This piece covers the palm side of a right-hand sensor glove, from the cuff to the finger webs. Datum: middle of the wrist, x to the thumb, y out of the back of the hand, z to the fingers.

The hand is an oval of 60 x 40 mm at z 4, 73 x 35.5 at z 36 and 81 x 29 at z 60, with a full ball of the thumb and a slight hollow in mid-palm. Seams to meet:
- cuff at z 4;
- along both sides at y -3, the back panel up to z 64 and the outer fingers' pieces above it;
- finger pieces at z 83 (little), 92 (ring), 93 (middle) and 88 (index), changing at x -29.7, -9.3 and 13.1;
- thumb panel, on a plane 34 mm from the hand's axis that faces 25° toward the palm, round an opening from about z 13 to z 50.

The thumb swings 65° and the knuckles bend 90°. The palm sweats. We make 20 a year.

The panel has to follow a hollow palm and give with thumb and knuckles, so it is one piece of white stretch cloth, 0.5 mm thick. A seam across the palm would lie where the hand folds.

Cut flat, the cloth would bridge the hollow and pull at the ball of the thumb. It is therefore laser cut oversize, set with steam on a last of the hand, and trimmed. At 20 a year a last is all the tooling it needs.

The top edge steps from finger to finger, 83, 92, 93 and 88 mm above the wrist, so each finger piece meets it at its own height. The sides end at y -3, a little to the palm side of the hand's middle. The thumb's opening is a plane cut, which leaves a flat edge for the thumb panel's seam.

The part in CadQuery (millimetres):

```python
"""Palm panel."""

import cadquery as cq
import math

CLOTH = 0.5
LAP = 6
PALM_ROWS = [(-5.6, -30, 29, -20, 20, 2.6), (4, -31, 29, -20, 20, 2.6), (12, -33, 30, -20, 20, 2.6), (20, -35, 31, -19, 20, 2.6), (28, -38, 32, -18, 19, 2.7), (36, -40, 33, -17, 18.5, 3),
             (44, -42, 34, -15, 18, 3.4), (52, -44, 35, -14, 17.5, 3.6), (60, -45, 36, -12, 17, 3.6), (68, -46, 36.3, -11, 16, 3.6), (76, -47, 36.3, -11, 14, 3.6)]
PALM_FULLNESS = 2.6
MOUNDS = [((24, -14, 27), 19, 19, 13), ((-26, -16, 30), 20, 20, 3), ((-4, -16, 48), 16, 16, -3), ((-8, -11, 70), 20, 4, -1.2), ((-8, -12, 81), 15, 7, 2.5), ((-18, 12, 89), 10, 8, -1.2),
          ((-19, 17, 57), 10, 16, -3)]
MOUND_FADE = 14
PALM_BOTTOM = PALM_ROWS[1][0]  # seam to the cuff, so that each piece comes off its last
SIDE_SEAM_Y = -3
THUMB_SIDE, KEYHOLE = 25, 34  # the thumb's opening faces so far toward the palm side, at this distance from the hand's middle
WEBS = [(-50, 81), (-39, 86), (-29.7, 88.5), (-20, 97), (-9.3, 96), (2, 98), (13.1, 95), (24, 90), (39, 88)]  # x, z
KNUCKLE_ZONE, KNUCKLE_ROOM, WEB_SLOPE, WEB_SHARE = (58, 74), 0.7, 8, 0.3  # where the palm takes the fingers' outline, and how far outside it; the length over which it thins, and to what
BACK_TOP = 64  # beyond it, each knuckle has a stretch tongue of its own
FINGERS = {
    "Index": dict(knuckle=(24.4, 1.8, 78), fan=3, flex=8, radius=11, lower=10, seam=18, cell=(13.1, 50), palm=88),
    "Middle": dict(knuckle=(2, 5.9, 80), fan=0, flex=11, radius=10.5, lower=19, seam=21, cell=(-9.3, 13.1), palm=93),
    "Ring": dict(knuckle=(-19.5, -0.6, 79), fan=0, flex=-2, radius=9.5, lower=18, seam=20, cell=(-29.7, -9.3), palm=92),
    "Little": dict(knuckle=(-37.1, 4.6, 69), fan=-6, flex=8, radius=8.5, lower=16, seam=20, cell=(-60, -29.7), palm=83),
}
ROOT_DEPTH = 10  # how far below the lower band a finger's round begins
IN_HAND = {
    name: cq.Location(f["knuckle"]) * cq.Location((0, 0, 0), (0, 1, 0), f["fan"]) * cq.Location((0, 0, 0), (1, 0, 0), f["flex"])
    for name, f in FINGERS.items()
}


def point(frame, *xyz):
    return cq.Vector(*(frame * cq.Location(xyz)).toTuple()[0])


def row_at(rows, z):
    """The row at z, on curves that pass through the given rows and never overshoot them."""
    k = next((k for k in range(len(rows) - 1) if z <= rows[k + 1][0]), len(rows) - 2)
    h, out = rows[k + 1][0] - rows[k][0], []
    t = (z - rows[k][0]) / h
    for column in range(len(rows[0])):
        rates = [(b[column] - a[column]) / (b[0] - a[0]) for a, b in zip(rows, rows[1:])]
        p, q = [rates[0], *(2 * a * b / (a + b) if a * b > 0 else 0 for a, b in zip(rates, rates[1:])), rates[-1]][k:k + 2]
        out.append((1 - t) ** 2 * ((1 + 2 * t) * rows[k][column] + t * h * p) + t * t * ((3 - 2 * t) * rows[k + 1][column] + (t - 1) * h * q))
    return out


def eased(rows, step):
    """Rows at even steps: a loft through uneven sections bulges."""
    count = round((rows[-1][0] - rows[0][0]) / step)
    return [row_at(rows, rows[0][0] + (rows[-1][0] - rows[0][0]) * k / count) for k in range(count + 1)]


def rays(count):
    return [cq.Vector(math.cos(math.tau * k / count), math.sin(math.tau * k / count), 0) for k in range(count)]


def ring(z, x0, x1, y0, y1, front=2.0, back=None, count=24):
    """An oval at height z. Fullness 2 is an ellipse, 4 nearly a rounded box; front is the palm side."""
    a, b, points = (x1 - x0) / 2, (y1 - y0) / 2, []
    for ray in rays(count):
        n = back if back and ray.y > 0 else front
        r = (abs(ray.x) ** n + abs(ray.y) ** n) ** (-1 / n)
        points.append(cq.Vector(x0 + a + a * r * ray.x, y0 + b + b * r * ray.y, z))
    return points


def outward(points):
    """The outward direction at each point of a ring, in the ring's plane."""
    quarter = len(points) // 4
    up = (points[quarter] - points[0]).cross(points[2 * quarter] - points[0])
    return [(points[(k + 1) % len(points)] - points[k - 1]).cross(up).normalized() for k in range(len(points))]


def grown(rings, by):
    """The rings of the surface that lies so far outside; the two end rings stay in their planes."""
    out = []
    for i, points in enumerate(rings):
        below, above, moved = rings[max(i - 1, 0)], rings[min(i + 1, len(rings) - 1)], []
        for k, (p, flat) in enumerate(zip(points, outward(points))):
            normal = (points[(k + 1) % len(points)] - points[k - 1]).cross(above[k] - below[k]).normalized()
            moved.append(p + (normal if 0 < i < len(rings) - 1 else flat * (1 / max(flat.dot(normal), 0.5))) * by)
        out.append(moved)
    return out


def reach(outline, centre, ray):
    """How far an outline in a plane of constant z lies from centre, along the ray."""
    c, s, x, y = ray.x, ray.y, centre.x, centre.y
    local = [((px - x) * c + (py - y) * s, (py - y) * c - (px - x) * s) for px, py in outline]
    return max(u0 + (u1 - u0) * v0 / (v0 - v1) for (u0, v0), (u1, v1) in zip(local, local[1:] + local[:1]) if v0 * v1 <= 0 and v0 != v1)


def flat(points):
    return [(p.x, p.y) for p in points]


def hoops(rings):
    return [cq.Wire.assembleEdges([cq.Edge.makeSpline(r, periodic=True, parameters=list(range(len(r) + 1)))]) for r in rings]


def lofted(rings):
    return cq.Solid.makeLoft(hoops(rings))


def smooth(value, low, high):
    return math.sin(math.pi / 2 * min(1, max(0, (value - low) / (high - low)))) ** 2


def web_z(x):
    return row_at(WEBS, x)[1]


def knuckle_line():
    """The middles of the four fingers where they leave the hand, and the outline of a cloth drawn round them."""
    middles = [point(IN_HAND[name], 0, 0, f["lower"] - ROOT_DEPTH / 2) for name, f in FINGERS.items()]
    sides = [max((c + ray * (f["radius"] + KNUCKLE_ROOM) for c, f in zip(middles, FINGERS.values())), key=ray.dot) for ray in rays(72)]
    return middles, flat(sides)


def palm_ring(z, count=56):
    _, x0, x1, y0, y1, back = row_at(PALM_ROWS, min(z, PALM_ROWS[-1][0]))
    plain = ring(z, x0, x1, y0, y1, PALM_FULLNESS, back, count)
    if share := smooth(z, *KNUCKLE_ZONE):
        (index, *_, little), outline = knuckle_line()
        centre = cq.Vector((x0 + x1) / 2, (y0 + y1) / 2, z)
        plain = [p + (p - centre) * (share * (reach(outline, centre, (p - centre).normalized()) / (p - centre).Length - 1)) for p in plain]
        for k, p in enumerate(plain):
            spine = little + (index - little) * min(1, max(0, (p.x - little.x) / (index.x - little.x)))
            thinned = (1 - WEB_SHARE) * smooth(z - web_z(p.x), 1 - WEB_SLOPE, 1)
            plain[k] = p + (cq.Vector(spine.x, spine.y, z) - p) * thinned

    def swell(p):
        return sum(h * math.exp(-((p.x - x) ** 2 + (p.y - y) ** 2) / wide ** 2 - ((p.z - at) / high) ** 2) for (x, y, at), wide, high, h in MOUNDS)

    return [p + n * (smooth(z, PALM_BOTTOM, PALM_BOTTOM + MOUND_FADE) * swell(p)) for p, n in zip(plain, outward(plain))]


def palm_rings():
    heights = [row[0] for row in eased(PALM_ROWS[:-2], 3.2)]
    return [palm_ring(z) for z in heights + list(range(round(heights[-1]) + 2, max(z for _, z in WEBS) + 4, 2))]


def slab(low, high):
    return cq.Workplane("XY", origin=low).box(*(b - a for a, b in zip(low, high)), centered=False)


def hand_body(wall=0.0):
    """The hand from the cuff to the webs, with the beginnings of its four fingers; with a wall, the room inside."""
    webs = (
        cq.Workplane("XZ")
        .spline([(x, web_z(x) - wall) for x in range(WEBS[0][0], WEBS[-1][0] + 1, 2)])
        .lineTo(WEBS[-1][0], 120)
        .lineTo(WEBS[0][0], 120)
        .close()
        .extrude(50, both=True)
    )
    hand = cq.Workplane(obj=lofted(grown(palm_rings(), -wall) if wall else palm_rings())).cut(webs)
    for name, f in FINGERS.items():
        root = IN_HAND[name] * cq.Location((0, 0, f["lower"] - ROOT_DEPTH - wall))
        finger = cq.Solid.makeCylinder(f["radius"] - CLOTH - wall, f["seam"] - f["lower"] + ROOT_DEPTH + 2 * (LAP + wall))
        hand = hand.union(cq.Workplane(obj=finger.moved(root)))
    return hand


def hand_shell():
    below = slab((-100, -100, -50), (100, 100, PALM_BOTTOM))
    return hand_body().cut(below).cut(hand_body(CLOTH))


def palm_outline():
    """The palm panel's share of the hand, seen from the palm: x, z."""
    steps = [(x, f["palm"]) for f in FINGERS.values() for x in f["cell"][::-1]]
    return [(steps[0][0], 0), *steps, (steps[-1][0], 0)]


def keyhole_cut():
    """The opening for the thumb."""
    return slab((KEYHOLE, -50, 0), (100, 50, BACK_TOP)).rotate((0, 0, 0), (0, 0, 1), -THUMB_SIDE)


palm_side = cq.Workplane("XZ", origin=(0, SIDE_SEAM_Y, 0)).polyline(palm_outline()).close().extrude(50)

result = hand_shell().intersect(palm_side).cut(keyhole_cut())
```
